This is the door over the trim plates in a toy submarine's belly. It stays shut in water and in a child's hands, and opens with a thin blade. Heights are from its seat, x runs aft from its centre.

- Opening: 53.4 × 28.4 mm, corners 1.7 mm; outer surface at +1.4 mm. Aft, the opening continues 9.4 mm wide to x 28.9, then as a blade slot to x 30.2.
- Bow edge: the frame's underside is at +0.1, with 3.5 mm of room behind the edge.
- Seat: two walls at y ±13.2 to ±14.7, notched 1.4 mm deep from x 18.9 to 23. Ribs 1.2 mm thick rise as high: one from wall to wall at x 0, and two at x ±24.6 that run only from y −4 to 4.
- Catch: edge at x 28.9, underside at −5.0; below it a pit 5.7 mm wide, floor at −6.5.
- Screw heads of 6 mm at (±12.3, 5.35) reach −0.2.
- It carries no plates. Fresh water; 100,000 a year.

One piece has to be hinge, door and latch, so I mould it in ABS. The plate is 53 × 28 × 1.4 mm, which leaves a flush face and 0.2 mm all round, but 0.8 mm at the two notches over the bow tabs.

At the bow two tabs, 5 mm wide, reach 1.9 mm under the frame, so the door is hooked in at an angle and swung down. Two lugs, 1.2 mm deep, drop into the notches of the seat. They keep the door from sliding forward, which would draw the latch off its catch.

Aft, a 9 mm tongue carries the latch: a leaf 4.5 mm wide and, with its draft, 0.66 mm thick that hangs down 6.2 mm. Its barb takes 0.5 mm of the catch with a square face, so lifting the door doesn't cam it open. A blade in the slot presses it back. The barb's lower corner is bevelled to ride over the catch on closing. Over the screw heads the underside stays flat.

The strain at the leaf's root sets its thickness and its bite. To clear the catch the leaf bends 0.5 mm over the 5.1 mm down to the barb's face, which strains its root by about 1.5 × 0.66 × 0.5 / 5.1² = 1.9%; ABS stands about 2% time after time. A 0.9 mm leaf with a bite of 0.8 mm would come to 1.5 × 0.9 × 0.8 / 5.1² = 4%, and would whiten and crack. The lugs let the door slide 0.1 mm forward, which leaves 0.4 mm of the bite.

CAD program (CadQuery, mm):

```python
"""Ballast panel. The ballast room's door: hooked under the frame at its bow edge, located by two lugs, and latched aft. Its seat is at z 84.6."""

import cadquery as cq

HUMP_Z = 86
PANEL_L = 53
PANEL_W = 28
PANEL_T = 1.4
PANEL_R = 1.5
TONGUE_W = 9
TONGUE_OUT = 2.2
NOTCH_FROM = 3.5
NOTCH_TO = 12
NOTCH_IN = 0.6
HINGE_Y, HINGE_W, HINGE_OUT, HINGE_IN, HINGE_T = 8, 5, 2.1, 2.2, 1.3  # two tabs under the frame's bow edge
LATCH_W, LATCH_T, LATCH_L, LATCH_BARB, LATCH_LEAD, LATCH_LAND = 4.5, 0.6, 6.2, 0.7, 0.8, 0.3  # its square face takes 0.5 of the catch, for 1.9% of strain in the leaf, which draft makes 0.66 thick; a blade in the slot presses it back
LOCATOR_X, LOCATOR_L, LOCATOR_T, LOCATOR_H = 19, 4, 1, 1.2  # lugs under the panel, which keep it from sliding off the catch

PANEL_Z, TONGUE_X = HUMP_Z - PANEL_T, PANEL_L / 2 + TONGUE_OUT
BARB_Z = PANEL_Z - LATCH_L + LATCH_LEAD + LATCH_LAND  # the square face of the latch's barb

bow, arm = -PANEL_L / 2, TONGUE_X - LATCH_T
seat = (0, 0, PANEL_Z)
tongue = cq.Workplane("XY", origin=seat).box(TONGUE_X, TONGUE_W, PANEL_T, centered=(False, True, False))
notches = (
    cq.Workplane("XY", origin=(bow, 0, PANEL_Z))
    .rarray(1, NOTCH_FROM + NOTCH_TO, 1, 2)
    .rect(2 * NOTCH_IN, NOTCH_TO - NOTCH_FROM)
    .extrude(PANEL_T)
)
part = (
    cq.Workplane("XY", origin=seat)
    .rect(PANEL_L, PANEL_W)
    .extrude(PANEL_T)
    .edges("|Z")
    .fillet(PANEL_R)
    .union(tongue)
    .cut(notches)
)

low = PANEL_Z - HINGE_T
tab = [(bow - HINGE_OUT, PANEL_Z), (bow - HINGE_OUT, low + 0.4), (bow - HINGE_OUT + 0.6, low), (bow + HINGE_IN - 0.8, low), (bow + HINGE_IN, PANEL_Z)]
foot = PANEL_Z - LOCATOR_H
locator = [(LOCATOR_X, PANEL_Z), (LOCATOR_X, foot + 0.5), (LOCATOR_X + 0.4, foot), (LOCATOR_X + LOCATOR_L - 0.5, foot), (LOCATOR_X + LOCATOR_L, PANEL_Z)]
for s in (1, -1):
    part = part.union(
        cq.Workplane("XZ").workplane(offset=s * HINGE_Y).polyline(tab).close().extrude(HINGE_W / 2, both=True)
    )
    part = part.union(
        cq.Workplane("XZ")
        .workplane(offset=s * (PANEL_W - LOCATOR_T) / 2)
        .polyline(locator)
        .close()
        .extrude(LOCATOR_T / 2, both=True)
    )

tip = PANEL_Z - LATCH_L
barb = TONGUE_X + LATCH_BARB
latch = [(arm - 0.5, PANEL_Z), (arm - 0.06, PANEL_Z - 0.5), (arm, tip), (barb - LATCH_LEAD, tip), (barb, tip + LATCH_LEAD), (barb, BARB_Z), (TONGUE_X + 0.05, BARB_Z), (TONGUE_X, PANEL_Z)]
part = part.union(cq.Workplane("XZ").polyline(latch).close().extrude(LATCH_W / 2, both=True))
flanks = [(-PANEL_W, HUMP_Z), (-PANEL_W, low), (-LATCH_W / 2, low), (0.05 - LATCH_W / 2, tip)]
part = part.intersect(
    cq.Workplane("YZ")
    .polyline(flanks + [(-y, z) for y, z in flanks[::-1]])
    .close()
    .extrude(PANEL_L, both=True)
)

result = part
```
